The lower body of a 590 g walking toy spider carries everything else; measure from the floor midway between the hips, x forward and z up. Eight legs swing on upright 2.5 mm pins at x = ±11 and ±33, y = ±33.5, and each leg's carrier, 7.1 mm wide, rests on a face at z = 24, enters from the side and pushes its pin sideways with up to 34 N at z = 25.8; the drive housing is screwed on at (-22, ±27), z = 43, and its underside lies at z = 30.8 behind x = -5, with three AA cells (14.5 by 50.5 mm) to go below it. The back shell meets the chassis at z = 53, from x = -116 to 49 and up to 90 mm wide, the head is screwed on at (70.4, ±12.5), z = 58.6, the winch at (-74, 26) and (-76, -20), z = 40.2, and 150,000 are needed a year.

This is one deep tub with many seats, so I mould it in ABS with 1.6 mm walls, parted at the rim at z = 53. The legs must enter from the side, so each flank has four slots 7.5 mm wide, formed by a slide and widening outward by 3° to release it.

Under each leg a hollow post rises to z = 24 and grips 4 mm of the pin, which is pressed in from the belly. The 34 N acts 11.7 mm above the post's root, and 398 N mm on a 7.0 mm post with a 4.1 mm bore gives about 13 MPa.

The battery bay is 54.5 by 45 mm inside, which leaves 4 mm along the cells for contacts. Its roof tops out at z = 30.4, just under the drive. Hollow wells take the screws for drive, shell, head and winch from below, so no heads show on top.

The part in build123d (millimetres):

```python
"""Chassis."""

import functools
import math
from bisect import bisect
from itertools import accumulate
from build123d import *

SIDES = (1, -1)  # left, right
CUT = Mode.SUBTRACT
WALL = 1.6
THIN = 1.2  # walls of the power switch's pocket
DRAFT, SHUT_OFF = 0.7, 3  # of walls, and of edges where a mould's halves meet
COVE = WALL / 2
SMALL_COVE = 0.5
PILOT, CLEAR, CORE_DRAFT = 2.08, 2.9, 0.6
BOSS = 5.4
WELL, WELL_BORE, WEB = 7.8, 5.4, 1.4  # a hollow post that takes a screw's head
SPIGOT, SPIGOT_PLAY = 1, 0.5  # how far a boss enters its well, and its play there
SNUG = 0.03
PRESSED = 0.04
RUN, SLIP = 0.2, 0.1  # play of moulded journals, and of steel pins and pieces that are glued, staked or shut in
STAKE_H = 0.8  # height of a heat-staked head
BELLY, SEAM = 12.5, 53
BACK = [(-116, 12, 46, 60.5, 2.6), (-111, 21, 41, 64.5, 2.8), (-103, 30, 37.5, 68, 3.1), (-89, 38.5, 36, 72.3, 3.5), (-70, 44, 37, 75, 4), (-45, 45, 37, 75, 4),
        (-20, 45, 37, 74, 4), (0, 44, 37, 72, 4), (20, 43, 37, 67, 4), (36, 42, 37, 63, 4), (43, 40, 37, 61, 4), (49.5, 34, 38, 59, 4)]
TAIL = BACK[0][0]
TUB_REAR, TUB_Y, TUB_CORNER, TUB_DRAFT = -97, 37.3, 26, 1.5
SHOULDER_X, NOSE_X, NOSE_Y = (42, 48.5), 75, 27
SLOT_W, SLOT_Z = 7.5, 24  # the flank's slots
BUMP_AT, BUMP = (-64, 30), (5, 9, 1.4)  # the oval boss on each rear flank: x, z; its width, height and stand
DOWEL_AT, DOWEL = (0, 40.4), (7, 44.5, 3)  # the boss under each rim: x, y; its diameter and foot, and the diameter of the dowel in it
TAIL_SCREWS = [(-99, s * 23) for s in SIDES]
SHOULDER_SCREWS = [(22, s * 32.6) for s in SIDES]
HEAD_SCREWS, HEAD_SEAT = [(70.4, s * 12.5) for s in SIDES], 58.6
CHIN_SCREWS = [(53, s * 19.5) for s in SIDES]
SPEAKER_X, SPEAKER_Z = 55, 9.3
SKID_X, SKID_Y, SKID_Z, SKID_CHEEKS, SKID_GAP = (24.5, 42), 33.5, 3.6, (2.1, 1.5), 4.4
ROLLER_X = 35
ROLLER_Z = 7.6
CELL_PITCH = 14.7
BAY_X, BAY_Y, BAY_TOP = (-65.5, -11), 22.5, 28.8
BAY_MID = sum(BAY_X) / 2
DOOR_X = (-77, -5)
DOOR_SCREW_X = -72
HOOK_Y = 11
HOOK_W = 8
STRIP = 0.25
BEND_R = 1.5
CONTACT_GAP = 3.4
CONTACT_FLANGE = 13
STAKE_D, STAKE_HEAD = 1.9, 3.6  # the pegs through the contacts, and their heads once heat staked
LINK_HOLES = [(0, 6), (0, 10.5)]
END_W, END_LEAVES, END_HOLES = 11.4, [-1.5], [(3.2, 6), (3.2, 10.5)]
TAG_W = 2
TAG_AT = ((END_W - TAG_W) / 2, CONTACT_FLANGE + BEND_R + STRIP / 2)
POWER_X = -86
POWER_BODY = (6.9, 12.7, 8)
HIP_PITCH = 22
HIP_X = [HIP_PITCH * (1.5 - k) for k in range(4)]
SWING_Y = 33.5
SHAFT_Z = 40
PIVOT_D = 2.5
PIVOT_GRIP = 4
PIVOT_WELL = 4
PIVOTS = [(x, s * SWING_Y) for x in HIP_X for s in SIDES]
PIN_D = 2
TROUGH = 8
DECK_Z = SHAFT_Z + TROUGH
DECK_X = 39
DECK_Y = 36.5
DECK_SCREWS, DECK_SEAT = [(-22, s * 27) for s in SIDES], 43
WINCH_Z = 41.6
WINCH_SCREWS = [(-74, 26), (-76, -20)]
GUIDE_D = 5
GUIDE_X = -109.6
GUIDE_DISC = (12, 1.4)
STOP_AT = (GUIDE_X + GUIDE_DISC[1] + 9, -8.5)  # the disc starts against the switch's lever, and ends 0.9 mm past its operating point
SPEAKER_D = 28  # outside diameter


def tan(angle):
    return math.tan(math.radians(angle))


def both_sides(x, y):
    return [(x, s * y) for s in SIDES]


def tapered(sketch, z0, z1, draft=DRAFT, plane=Plane.XY):
    """Solids that have the sketch's size at z0 and shrink by the draft on the way to z1."""
    wires = [face.outer_wire() for face in sketch.faces()]
    ends = [w.offset_2d(-abs(z1 - z0) * tan(draft), kind=Kind.INTERSECTION) if draft else w for w in wires]
    return [plane.location * Solid.make_loft([Pos(0, 0, z0) * a, Pos(0, 0, z1) * b], ruled=True) for a, b in zip(wires, ends)]


def box(x0, x1, y0, y1, z0, z1, r=0, draft=DRAFT, plane=Plane.XY):
    """A drafted block, with corners of radius r."""
    with BuildSketch() as outline:
        with Locations(((x0 + x1) / 2, (y0 + y1) / 2)):
            RectangleRounded(abs(x1 - x0), abs(y1 - y0), r) if r else Rectangle(abs(x1 - x0), abs(y1 - y0))
    return tapered(outline.sketch, z0, z1, draft, plane)[0]


def slab(x0, x1, y0, y1, z0, z1, r=0, draft=DRAFT, plane=Plane.XY):
    """A drafted block with true flat faces, whose edges take fillets."""
    wide, long, high = abs(x1 - x0), abs(y1 - y0), abs(z1 - z0)
    less, base = high * tan(draft), Plane(((x0 + x1) / 2, (y0 + y1) / 2, z0), x_dir=(1, 0, 0), z_dir=(0, z0 - z1, 0))
    wedge = Solid.make_wedge(wide, high, long, less, less, wide - less, long - less)
    wedge = wedge.fillet(r, wedge.edges().group_by(Axis.Y)[1]) if r else wedge
    return plane.location * base.location * Pos(-wide / 2, 0, -long / 2) * wedge


def post(d, z0, z1, at=(0, 0), draft=DRAFT, plane=Plane.XY):
    """A round post or hole, d across at z0, shrinking by the draft on the way to z1."""
    base, high = Plane((*at, z0), z_dir=(0, 0, z1 - z0)), abs(z1 - z0)
    return plane.location * (Solid.make_cone(d / 2, d / 2 - high * tan(draft), high, base) if draft else Solid.make_cylinder(d / 2, high, base))


def posts(points, *sizes, **words):
    return [post(*sizes, at=p, **words) for p in points]


def inside_corners(part, where=lambda edge: True):
    """The sharp edges at which two of the part's faces meet in an inside corner, as runs that hang together."""
    normals, runs = {}, []
    for face in part.faces():
        for edge in face.edges().filter_by(lambda e: e.length > 0.02).filter_by(where):
            normal = face.normal_at(edge @ 0.5)
            if normals.setdefault(edge, normal).cross(normal).dot(edge % 0.5) > 0.5:
                met = [run for run in runs if set(edge.vertices()) & {v for e in run for v in e.vertices()}]
                runs = [run for run in runs if run not in met] + [sum(met, [edge])]
    return runs


def coved(part, radius, where=lambda edge: True):
    """The part with its inside corners rounded."""
    part = part.solid()
    for run in inside_corners(part, where):
        part = part.fillet(radius, run)
    return part


def level(z):
    """Picks the edges that lie at that height."""
    return lambda edge: all(abs((edge @ t).Z - z) < 1e-3 for t in (0, 0.3, 1))


def axle(d, x, z, y0, y1):
    """A plain round along Y."""
    return Solid.make_cylinder(d / 2, abs(y1 - y0), Plane((x, y0, z), z_dir=(0, y1 - y0, 0)))


def well_holes(points, seat, mouth, plane=Plane.XY, spigot=True):
    """What is hollow in a screw's well that opens at mouth, and whose web carries a boss at seat."""
    way = math.copysign(1, seat - mouth)
    holes = posts(points, WELL_BORE, seat - way * WEB, mouth - way, draft=-DRAFT, plane=plane) + posts(points, CLEAR, seat - way * (WEB + 0.5),
                                                                                                       seat + way * 0.5, draft=0, plane=plane)
    return holes + (posts(points, BOSS + SPIGOT_PLAY, seat, seat + way * (SPIGOT + 0.1), draft=0, plane=plane) if spigot else [])


def stakes(points, d, head, root, face, staked, plane=Plane.XY):
    """Pegs that stand down from root, through a piece whose far side lies at face; as moulded, or with their heads heat staked."""
    pegs = posts(points, d, root, face - STAKE_H * (1 if staked else (head / d) ** 2), draft=0, plane=plane)
    return pegs + (posts(points, head, face, face - STAKE_H, draft=0, plane=plane) if staked else [])


def section(x, half, z0, z1, above, below, mid, side):
    """The outline across X at x, widest at mid. Fullness 2 is an ellipse, 6 nearly square. side: only the half above or below."""
    edges, steps = [], 12
    for high, power in ((z1 - mid, above), (z0 - mid, below)):
        lean, turns = tan(1.5) * abs(high) * abs(side), [k * math.pi / 400 for k in range(401)]
        rise = [math.sin(t) ** (2 / power) if 0 < k < 400 else 0 for k, t in enumerate(turns)]
        fine = [Vector(x, (half - lean * r) * math.copysign(abs(math.cos(t)) ** (2 / power), math.cos(t)), mid + high * r) for t, r in zip(turns, rise)]
        run = [0, *accumulate((b - a).length for a, b in zip(fine, fine[1:]))]
        spots = [(bisect(run, s := run[-1] * k / steps) - 1, s) for k in range(1, steps)]
        points = [fine[0], *(fine[i] + (fine[i + 1] - fine[i]) * ((s - run[i]) / (run[i + 1] - run[i])) for i, s in spots), fine[-1]]
        ways = [Vector(0, -lean, way * high).normalized() * (run[-1] / steps) for way in (1, -1)]
        edges.append(Edge.make_spline(points, ways, parameters=list(range(steps + 1)), scale=False))
    return Wire([edges[side < 0], Edge.make_line((x, -half, mid), (x, half, mid))] if side else edges)


def even(rows, count):
    """Rows at even steps, on curves that pass through the given ones and never overshoot them."""
    steps = [math.hypot(b[0] - a[0], max(abs(v - u) for u, v in zip(a[1:4], b[1:4]))) for a, b in zip(rows, rows[1:])]
    rates = [[(v - u) / h for u, v in zip(a, b)] for a, b, h in zip(rows, rows[1:], steps)]
    slopes = [rates[0], *([2 * p * q / (p + q) if p * q > 0 else 0 for p, q in zip(a, b)] for a, b in zip(rates, rates[1:])), rates[-1]]
    for i in range(count):
        s, k = i * sum(steps) / (count - 1), 0
        while k < len(steps) - 1 and s > steps[k]:
            s, k = s - steps[k], k + 1
        t, h = s / steps[k], steps[k]
        yield [(1 + 2 * t) * (1 - t) ** 2 * a + t * (1 - t) ** 2 * h * p + t * t * (3 - 2 * t) * b + t * t * (t - 1) * h * q
               for a, b, p, q in zip(rows[k], rows[k + 1], slopes[k], slopes[k + 1])]


def body(rows, mid, side=0, at=Plane.XY, count=20):
    """A smooth solid along X through rows (x, half width, bottom, top, fullness). mid: the widest line's height, or one for each row."""
    mids = mid if isinstance(mid, list) else [mid] * len(rows)
    full = [(*row[:4], *(row[4] if isinstance(row[4], tuple) else (row[4], row[4])), m) for row, m in zip(rows, mids)]
    return Solid.make_loft([at.location * section(*row, side) for row in even(full, count)])


def inside(rows, wall, start, end):
    """The rows of the room within a wall; start and end move its first and last row along X."""
    near = [(rows[max(k - 1, 0)], rows[min(k + 1, len(rows) - 1)]) for k in range(len(rows))]
    room = [[row[0], *(row[i] + way * wall * math.hypot(1, (b[i] - a[i]) / (b[0] - a[0])) for i, way in ((1, -1), (2, 1), (3, -1))), row[4]] for row, (a, b) in zip(rows, near)]
    room[0][0] += start
    room[-1][0] += end
    return room


@functools.cache
def back(side, wall=0.0):
    """The abdomen's upper or lower half, or the room in it; each reaches a little past the seam."""
    rows = [(*row[:4], (row[4], 2.2)) for row in BACK]
    half = body(inside(rows, wall, wall, 1 if side > 0 else -wall) if wall else rows, SEAM - side * (0.4 + wall / 2), side, count=26)
    return half.split(Plane((TAIL + wall + 0.05, 0, SEAM), z_dir=(1, 0, -side * tan(1.5))))  # draft on the tail's end


def tub(wall=0.0):
    """The lower body, or the room in it."""
    half = [(TUB_REAR, TUB_Y), (SHOULDER_X[0], TUB_Y), (SHOULDER_X[1], NOSE_Y), (NOSE_X, NOSE_Y)]
    with BuildSketch() as plan:
        Polygon(*((x, -y) for x, y in half), *half[::-1], align=None)
        for (x, _), radius in zip(half, (TUB_CORNER, 3, 3, 5)):
            fillet(plan.vertices().filter_by(lambda v: abs(v.X - x) < 1e-6), radius)
        if wall:
            offset(amount=-wall)
    if wall:
        room = Solid.extrude(Pos(0, 0, BELLY + wall) * plan.face(), (0, 0, SEAM + 1 - BELLY))
        return room.draft(room.faces().filter_by(Plane.XY, reverse=True), Plane.XY.offset(BELLY + wall), -TUB_DRAFT)
    solid = tapered(plan.sketch, BELLY, SEAM + 1, -TUB_DRAFT)[0]
    return solid.chamfer(0.6, None, solid.edges().group_by(Axis.Z)[0])


def flank_slots(side):
    """They widen toward the outside, where a slide leaves them"""
    edge = [(SLOT_W / 2 + out * tan(SHUT_OFF), side * (TUB_Y + out)) for out in (-2.5, 12)]
    with BuildSketch() as plan:
        with Locations(*((x, 0) for x in HIP_X)):
            Polygon(*(edge + [(-x, y) for x, y in edge[::-1]])[::side], align=None)
    return tapered(plan.sketch, SLOT_Z, SEAM + 4, -DRAFT)


def bump(side):
    with BuildSketch() as outline:
        with Locations(BUMP_AT):
            SlotOverall(BUMP[1], BUMP[0], rotation=90)
    pad = tapered(outline.sketch, -side * TUB_Y, -side * (TUB_Y + 0.5 + BUMP[2]), 5, Plane.XZ)[0]
    return pad.fillet(0.8, pad.edges().group_by(Axis.Y)[-(side > 0)])


def neck_notch():
    """Lets the eye board's lead out of the nose."""
    return box(NOSE_X - 1.5, NOSE_X + 4, 17.5, 22, 44, SEAM + 4, draft=-SHUT_OFF)


def contact_places():
    """Where the link contacts and the end contacts lie under the bay's ceiling; a contact's leaves point along its -Y."""
    rear = lambda y: Pos(BAY_X[0] + CONTACT_GAP, y, BAY_TOP) * Rot(0, 0, -90) * Rot(0, 180, 0)
    both = lambda place: [place, Pos(BAY_MID, 0) * Rot(0, 0, 180) * Pos(-BAY_MID, 0) * place]
    return both(rear(-CELL_PITCH / 2)), both(rear(CELL_PITCH - END_LEAVES[0]))


def contact_points(holes, places):
    return [tuple((place * Pos(*hole)).position)[:2] for place in places for hole in holes]


def guide_way(side):
    """The cord guide's half bearing, in the shell or the chassis."""
    ends = slab(TAIL - 1, GUIDE_X + 1, -GUIDE_D, GUIDE_D, SEAM - side, SEAM + side * GUIDE_D, draft=SHUT_OFF)
    return (post(GUIDE_D + RUN, TAIL - 2, GUIDE_X + 2, (0, SEAM), 0, Plane.YZ) & ends).solid()


def guide_rib(side):
    """The rib that carries the cord guide's inner end, in the shell or the chassis."""
    return box(GUIDE_X - WALL, GUIDE_X, -7, 7, SEAM, SEAM + side * 16, draft=-DRAFT) & back(side, WALL / 2)


staked = True

floor = BELLY + WALL
links, ends = contact_places()
with BuildPart() as chassis:
    add(tub())
    add(back(-1))
    add([tub(WALL)], mode=CUT)
    add(back(-1, WALL), mode=CUT)
    split(bisect_by=Plane.XY.offset(SEAM), keep=Keep.BOTTOM)
    add(coved(chassis.part, COVE, lambda e: e.center().X < 0 and e.center().Z > floor + 1), mode=Mode.REPLACE)  # under the tail
    for s in SIDES:  # the skids, each two cheeks round a roller
        for way, thick in zip((-1, 1), SKID_CHEEKS):
            cheek = box(*SKID_X, s * (SKID_Y + way * SKID_GAP / 2), s * (SKID_Y + way * (SKID_GAP / 2 + thick)), floor - 0.4, SKID_Z)
            low = cheek.edges().group_by(Axis.Z)[0].filter_by(Axis.Y).sort_by(Axis.X)
            cheek = cheek.fillet(7, [low[0]])
            add(cheek.fillet(2, [cheek.edges().group_by(Axis.Z)[0].filter_by(Axis.Y).sort_by(Axis.X)[-1]]))
    add([axle(PIN_D, ROLLER_X, ROLLER_Z, s * (SKID_Y - 5), s * (SKID_Y + 5)) for s in SIDES], mode=CUT)  # cored through the outer cheeks
    add([bump(s) for s in SIDES])
    add(posts(both_sides(*DOWEL_AT), DOWEL[0], SEAM, DOWEL[1]))
    add(posts(both_sides(*DOWEL_AT), DOWEL[2] + SPIGOT_PLAY, SEAM + 1, DOWEL[1] + WALL, draft=0), mode=CUT)  # takes the shell's dowel
    # battery bay
    add(slab(BAY_X[0] - WALL, BAY_X[1] + WALL, -BAY_Y - WALL, BAY_Y + WALL, floor - 0.5, BAY_TOP + WALL, r=2))
    add(slab(-DECK_X - 1, -DECK_X, -BAY_Y - 0.8, -DECK_Y, DECK_Z, floor - 0.5, draft=-DRAFT))  # keeps the battery lead off the rear hip
    # wells for the screws of deck, shell, head and winch
    wells = [(DECK_SCREWS, DECK_SEAT, True), (SHOULDER_SCREWS, DECK_Z, False), (HEAD_SCREWS, HEAD_SEAT, False), (WINCH_SCREWS, WINCH_Z - WEB, False)]
    add([p for points, seat, spigot in wells for p in posts(points, WELL, seat + SPIGOT * spigot, floor - 0.5, draft=-DRAFT)])
    add([slab(x, NOSE_X + 2, y - 3.6, y + 3.6, SEAM, floor - 0.5, draft=-DRAFT) & tub(WALL / 2) for x, y in HEAD_SCREWS])  # these run into the nose
    # posts under the carriers, bosses of the chin, the speaker's seat and the power switch's pocket
    px, py = POWER_BODY[0] / 2, POWER_BODY[1] / 2
    add(posts(PIVOTS, PIVOT_WELL + 2 * WEB, SLOT_Z, floor - 0.5, draft=-DRAFT) + posts(CHIN_SCREWS, BOSS, floor + 5.6, floor - 0.5, draft=-DRAFT))
    add([post(SPEAKER_D, BELLY + 0.5, SPEAKER_Z + 1.1, (SPEAKER_X, 0), 0), slab(POWER_X - px - THIN, POWER_X + px + THIN, -py - THIN, py + THIN, floor - 0.5, floor + 3)])
    from_floor = lambda e: abs(e.bounding_box().min.Z - floor) < 0.01 and (level(floor)(e) or e.center().X > 1 - DECK_X)
    add(coved(chassis.part, COVE, lambda e: from_floor(e) or level(BELLY)(e) and e.is_closed), mode=Mode.REPLACE)
    rib_end = lambda x, y, z: -DECK_X - 2 < x < 1 - DECK_X and y < -BAY_Y and z > floor + COVE
    add(coved(chassis.part, SMALL_COVE, lambda e: rib_end(*e.center())), mode=Mode.REPLACE)
    # in the tail: wells for the shell's screws, the cord guide's rib and the stop switch's posts
    pegs = [(STOP_AT[0], STOP_AT[1] + s * 3.25) for s in SIDES]
    add([guide_rib(-1), *(p & back(-1, WALL / 2) for p in posts(TAIL_SCREWS, WELL, SEAM, 35, draft=-DRAFT) + posts(pegs, 3.6, SEAM - 2.9, 35, draft=-DRAFT))])
    roots = chassis.edges(Select.LAST)
    add(coved(chassis.part, SMALL_COVE, lambda e: e in roots), mode=Mode.REPLACE)
    add(posts(pegs, 2 - SLIP, SEAM - 3, SEAM + 2.5, draft=0))
    add([*flank_slots(1), *flank_slots(-1), neck_notch(), guide_way(-1)], mode=CUT)
    add(post(8.6, floor - 0.5, floor + 3.4, (DOOR_SCREW_X, 0)))  # round the door's nut
    bay = slab(*BAY_X, -BAY_Y, BAY_Y, BELLY - 1, BAY_TOP, r=1)
    add(bay.fillet(SMALL_COVE, bay.edges().filter_by(level(BAY_TOP))), mode=CUT)
    add([h for points, seat, spigot in wells for h in well_holes(points, seat, BELLY, spigot=spigot)] + well_holes(TAIL_SCREWS, SEAM - SPIGOT, 38), mode=CUT)
    add(stakes(contact_points(LINK_HOLES, links) + contact_points(END_HOLES, ends), STAKE_D, STAKE_HEAD, BAY_TOP + 0.5, BAY_TOP - STRIP, staked))
    add([place * box(TAG_AT[0] - 1.25, TAG_AT[0] + 1.25, CONTACT_FLANGE - 0.2, TAG_AT[1] + 0.8, 0.5, -WALL - 0.5, draft=0) for place in ends], mode=CUT)  # for the solder tags
    with BuildSketch(Plane.XY.offset(floor + 0.9)):  # the door's nut, ISO 4032 M2.5
        with Locations((DOOR_SCREW_X, 0)):
            RegularPolygon((5 - SNUG) / 2, 6, major_radius=False)
    extrude(amount=3, mode=CUT)
    add([post(2.8, BELLY - 1, floor + 1, (DOOR_SCREW_X, 0), 0), post(6.4, BELLY - 1, BELLY + 0.8, (DOOR_SCREW_X, 0), 0)], mode=CUT)
    add([box(BAY_X[1] + WALL + 0.1, DOOR_X[1] + 0.1, s * HOOK_Y - HOOK_W / 2 - 0.2, s * HOOK_Y + HOOK_W / 2 + 0.2, BELLY - 1, floor + 1, draft=0) for s in SIDES], mode=CUT)
    seat = SLOT_Z - PIVOT_GRIP  # the carriers' lower pins are pressed in from the belly
    add(posts(PIVOTS, PIVOT_WELL, seat, BELLY - 0.5, draft=-DRAFT) + posts(PIVOTS, PIVOT_D - PRESSED, seat, SLOT_Z + 1, draft=0), mode=CUT)
    add([box(POWER_X - px + 0.02, POWER_X + px - 0.02, -py + 0.02, py - 0.02, floor, floor + 4, draft=0),
         box(POWER_X - 2, POWER_X + 2, -4.5, 4.5, BELLY - 1, floor + 1, draft=0)], mode=CUT)
    add(post(SPEAKER_D - 3.4, SPEAKER_Z, floor + 1, (SPEAKER_X, 0), 0), mode=CUT)
    add(posts(CHIN_SCREWS, PILOT, BELLY, floor + 6, draft=CORE_DRAFT), mode=CUT)

result = chassis.part
```
